- **Job:** hold one end of a 1U panel, or one corner of a rail, away from a 19 inch rack post. The part serves left and right posts.
- **Datum:** the post's face, on its hole line, at the unit's mid-height.
- **Post:** holes 15.875 mm above and below datum, for 10-32 screws with 9.5 mm heads. They are driven from the equipment side by a 6 mm shaft. The post's edge is 7.55 mm inboard; stay behind it. Some posts stand 3 mm too far outboard.
- **Equipment:** its face is parallel to the post's, 101 mm away. It needs 9.5 mm square cage nut holes on the same hole line, at mid-height and 15.875 mm above and below.
- **Height available:** 44.45 mm.
- **Load:** 98 N downward at the equipment face, which may tip; or 22 N acting 100 mm beyond it.
- **Surroundings:** indoors, black, handled bare-handed.
- **Quantity:** 40,000 a year.

Both hole sets share one line, yet the part must stay within 7.55 mm inboard of it. A Z with a slanting web does this: its post bend stands 7.45 mm inboard and its other bend 15 mm outboard, leaving flat for the cage nuts. It is symmetric about mid-height, so it turns over for the other post.

Notches leave a 22 mm waist, which lets the screwdriver through from the outer squares. Slots of 10 × 6.5 mm, centred 2.25 mm outboard, let the heads pass the web before the part is pushed outward. They also take up the 3 mm.

In 1.5 mm DC01 steel the waist sees 98 × 84.5 / 121 = 68 MPa, against a yield of 140 MPa. Its R3 corners and the square-hole flange need a test. The 68 MPa holds only while the bolted panel or rail keeps the nut flange from twisting. Left free, the load stands 14.5 mm off the web's line and adds 98 × 14.5 / 16.5 = 86 MPa of shear, past the 81 MPa at which this steel yields in shear.

At this volume, press tools form both bends in one stroke. The holes follow, because the slots end 2 mm from a bend and the bars beside the outer squares are only 1.1 mm wide. Tumbling removes burrs. The squares are cut at 9.6 mm to allow for black powder coat.

CAD program (CadQuery, mm):

```python
"""Bracket.

The origin is on the post's face at mid-height, 15 mm outboard of the hole line.
X runs along the rack's height, Y towards the equipment and Z inboard.
"""

import cadquery as cq
from math import asin, atan2, cos, hypot, sin

PITCH = 15.875
HOLE_SPAN, OPENING = 465.1, 450  # between the posts' hole lines, and clear between the posts
T = 1.5  # sheet
BEND_R = 1.2  # inside both bends
LENGTH = 101  # over both flanges: the shift of the mounting plane
WIDTH = 43.5  # upright in the rack; coated, it stays within a 1U panel's 43.65
HOLE_LINE = 15  # from the crown of the nut flange's bend
INBOARD = (HOLE_SPAN - OPENING) / 2 - 0.1  # on to the crown of the post flange's bend, which stays behind the post's edge when coated
SLOT_L, SLOT_W = 10, 6.5  # for 10-32 pan head rack screws
SLOT_OFFSET = 2.25  # outboard of the hole line: the screws are started mid-slot, then the bracket is pushed outward and tightened
POST_EDGE = 7.5  # middle of the slots to the free edge
POST_CORNER_R = 3
SQUARE = 9.6  # cage nut holes, 9.5 when coated
NUT_EDGE = 6.5  # hole line to the free edge
SHOULDER = 16.5  # from the post's face to the waist; 18.5 would bar a 6 mm screwdriver
WAIST_L, WAIST_W, WAIST_R = 46, 22, 3
HEIGHT = HOLE_LINE + INBOARD
SLOT_LINE = HOLE_LINE - SLOT_OFFSET
MID_R, OUTER_R = BEND_R + T / 2, BEND_R + T
RUN, DROP = LENGTH - 2 * OUTER_R, HEIGHT - 2 * OUTER_R  # between the centres of the bends
SLANT = atan2(DROP, RUN) + asin(2 * MID_R / hypot(RUN, DROP))  # of the web, tangent to both bends
SIN, COS = sin(SLANT), cos(SLANT)


def post_bend_end(r):
    """Where the post flange's bend, at radius r, meets the web."""
    return OUTER_R + r * SIN, HEIGHT - OUTER_R + r * COS


def nut_bend_end(r):
    """Where the nut flange's bend, at radius r, meets the web."""
    return LENGTH - OUTER_R - r * SIN, OUTER_R - r * COS


# Section of the sheet: post flange, bend, web, bend, nut flange, and back
bracket = (
    cq.Workplane("YZ")
    .moveTo(0, SLOT_LINE - POST_EDGE)
    .lineTo(0, HEIGHT - OUTER_R)
    .tangentArcPoint(post_bend_end(OUTER_R), relative=False)
    .lineTo(*nut_bend_end(BEND_R))
    .tangentArcPoint((LENGTH - T, OUTER_R), relative=False)
    .lineTo(LENGTH - T, HOLE_LINE + NUT_EDGE)
    .lineTo(LENGTH, HOLE_LINE + NUT_EDGE)
    .lineTo(LENGTH, OUTER_R)
    .tangentArcPoint(nut_bend_end(OUTER_R), relative=False)
    .lineTo(*post_bend_end(BEND_R))
    .tangentArcPoint((T, HEIGHT - OUTER_R), relative=False)
    .lineTo(T, SLOT_LINE - POST_EDGE)
    .close()
    .extrude(WIDTH / 2, both=True)
)

# Free corners of the post flange
bracket = bracket.edges("|Y").edges("<Z").fillet(POST_CORNER_R)

# Waist: a notch in each long edge lets a screwdriver, leaning a degree, pass from the outer squares to the screws
notches = (
    cq.Workplane("XY", origin=(0, SHOULDER + WAIST_L / 2, 0))
    .rarray(WAIST_W + WIDTH, 1, 2, 1)
    .rect(WIDTH, WAIST_L)
    .extrude(HEIGHT)
)
bracket = (
    bracket.cut(notches)
    .edges("|Z")
    .filter(lambda e: OUTER_R < e.Center().y < LENGTH - OUTER_R)
    .fillet(WAIST_R)
)

# Slots over the top and bottom holes of the unit
slots = (
    cq.Workplane("XZ", origin=(0, 0, SLOT_LINE))
    .rarray(2 * PITCH, 1, 2, 1)
    .slot2D(SLOT_L, SLOT_W, 90)
    .extrude(-T)
)

# Squares for the equipment's cage nuts
squares = (
    cq.Workplane("XZ", origin=(0, LENGTH, HOLE_LINE))
    .rarray(PITCH, 1, 3, 1)
    .rect(SQUARE, SQUARE)
    .extrude(T)
)

result = bracket.cut(slots).cut(squares)
```
